The rate of an air-driven conveyor is set by a needle that throttles its exhaust. Design the seat that the needle closes on.

Measured from the body's side face, a 7 mm bore runs in 44 mm and ends in a 6 H7 step, 5 mm deep. A 3.3 mm passage leads on from the step's floor. The seat can only be fitted through the 7 mm bore, whose wall an O-ring later seals on, so it must not be scratched.

The needle's tip tapers from 2.2 to 1.2 mm over 3 mm. It lifts 3 mm in all and normally works about 0.4 mm open. Oiled air at up to 6 bar flows from the needle's side into the seat. 600 a year.

A plain brass bush does this, turned and reamed, with no thread or seal of its own.

- The outside is 6.02 mm: about 0.02 mm of press in the step, and half a millimetre clear all round on its way down the 7 mm bore.
- It is 5 mm long and fills the step. Air pressure pushes it onto the floor, so it cannot work loose toward the needle.
- The bore is 2 mm. The needle's taper closes it 0.6 mm from its thick end, and at full lift the tip is clear of it, which gives the whole 3.1 mm². At 0.4 mm of lift the needle is 1.87 mm across at the mouth and leaves about 0.4 mm².
- The leading end has a 0.6 mm chamfer to start the press straight. The needle's end has only 0.2 mm outside.

CAD program (FreeCAD, mm):

```python
"""Throttle seat. z = 0 is the needle's end, 44 mm in from the body's side face; z runs on inward, to the step's floor."""

import FreeCAD as App
import Part
from FreeCAD import Vector

SEAT_D, SEAT_L, SEAT_BORE, SEAT_PRESS = 6, 5, 2, 0.02  # H7/s6 in a step of its own; it passes the needle's bore untouched
SEAT_OUTLINE = [(SEAT_D + SEAT_PRESS, 0, 0.2), (SEAT_D + SEAT_PRESS, SEAT_L, 0.6)]


def solid_section(outline):
    """The half section of an outline of (diameter, z, chamfer) points, from the axis out."""
    (d0, z0, c0), (d1, z1, c1) = outline
    points = [
        Vector(0, 0, z0),
        Vector(d0 / 2 - c0, 0, z0),
        Vector(d0 / 2, 0, z0 + c0),
        Vector(d1 / 2, 0, z1 - c1),
        Vector(d1 / 2 - c1, 0, z1),
        Vector(0, 0, z1),
    ]
    return Part.Face(Part.makePolygon(points + points[:1]))


seat = solid_section(SEAT_OUTLINE).revolve(Vector(0, 0, 0), Vector(0, 0, 1), 360)
seat = seat.cut(Part.makeCylinder(SEAT_BORE / 2, SEAT_L + 2, Vector(0, 0, -1)))

result = seat
Part.show(result)
```
